- Joins a toy quadcopter's propeller to its shaft, and keeps the shaft from dropping through its bearings.
- Heights above the floor, on the shaft's axis.
- Shaft: steel, upper end 1.85 mm with a knurl of 1.95 mm, ending at z 76.2.
- Upper bearing: a bronze bush 4 mm across, top face at z 71.7. The shaft needs 0.2 to 0.3 mm of end play.
- Propeller: its hub is about 6 mm across and takes its socket from this part. A 1.4 x 5 mm screw comes down the axis, with its head seated at z 81.8.
- Torque 6.5 mN m and lift 0.6 N, at up to 8,000 rpm.
- The propeller is changed often; this part stays on the shaft.
- 400,000 a year.

The part rubs lightly on bronze, grips a knurl and takes a screw many times. Acetal does all three, and moulding suits the number.

It is a peg 4 mm across at its foot and 8.75 mm high, which leaves the propeller's hub about 1 mm of wall. The foot stands at z 71.95, 0.25 mm above the bush, and so sets the end play.

From below, a 1.8 mm bore presses onto the 1.95 mm knurl, with a small cone to lead it on. The bore ends at z 76.5, 0.3 mm above the shaft, which leaves room to set the end play with a 0.25 mm shim: if it ended at z 76.2, just where the shaft does, a shaft that stands 0.1 mm high would stop the part early, and the play would grow to 0.35 mm. The screw's point still stays 0.3 mm above the bore. The cone is slender, 20 degrees to a side and 0.6 mm deep, for the same reason: at the part's foot the shaft thickens to 1.96 mm, and a short 45 degree cone would jam on that shoulder as soon as the shaft stood high. More than 3 mm of the knurl is still gripped. From above, a 1.1 mm hole, 4.2 mm deep, takes the screw's thread. The screw ends at z 76.8, short of the shaft.

Above z 77 the peg has two flats, 3 mm apart. They turn the propeller, so the screw carries only the lift and isn't worked loose by the torque. The sides taper by 0.6 degrees and the top edge is chamfered, so the propeller slips on easily.

The model, in CadQuery:

```python
"""Propeller adapter."""

import math
import cadquery as cq

SMALL_PILOT = 1.1
SHAFT_TOP = 76.2
BORE_TOP = SHAFT_TOP + 0.3  # room for a shaft that stands high, so that the shim alone sets the end play
KNURL_D = 1.85
KNURL_BORE = 1.8
BUSH_PROUD = 0.2
END_PLAY = 0.25  # set with a shim when the adapter is pressed on
CROWN_TOP = 71.5
ADAPTER_FOOT = CROWN_TOP + BUSH_PROUD + END_PLAY
ADAPTER_D, ADAPTER_FLATS, ADAPTER_STEP, ADAPTER_TOP = 4, 3, 77, 80.7


def turned(points):
    """Revolve a profile of (radius, z) points about the Z axis."""
    return cq.Workplane("YZ").polyline(points).close().revolve(360, (0, 0), (0, 1))


def adapter_form():
    """Round below, with two flats above that drive the propeller, so its screw carries only the lift."""
    lean = math.tan(math.radians(0.6))
    foot_r = ADAPTER_D / 2
    top_r = foot_r - (ADAPTER_TOP - ADAPTER_FOOT) * lean
    form = turned([(0, ADAPTER_FOOT), (foot_r, ADAPTER_FOOT), (top_r, ADAPTER_TOP), (0, ADAPTER_TOP)])

    y, z = ADAPTER_FLATS / 2, ADAPTER_TOP + 1
    for side in (-1, 1):
        flat = (
            cq.Workplane("YZ")
            .polyline([
                (side * y, ADAPTER_STEP),
                (side * (y + 2), ADAPTER_STEP),
                (side * (y + 2), z),
                (side * (y - (z - ADAPTER_STEP) * lean), z),
            ])
            .close()
            .extrude(3, both=True)
        )
        form = form.cut(flat)
    return form.faces(">Z").edges().chamfer(0.3)


# the slender cone leads the knurl in, and clears the shaft's shoulder if that stands high
lead_r = (KNURL_D + 0.4) / 2
lead_top = ADAPTER_FOOT + (lead_r - KNURL_BORE / 2) / math.tan(math.radians(20))
bore = turned([
    (0, ADAPTER_FOOT),
    (lead_r, ADAPTER_FOOT),
    (KNURL_BORE / 2, lead_top),
    (KNURL_BORE / 2, BORE_TOP),
    (SMALL_PILOT / 2, BORE_TOP),
    (SMALL_PILOT / 2, ADAPTER_TOP),
    (0, ADAPTER_TOP),
])

result = adapter_form().cut(bore)
```
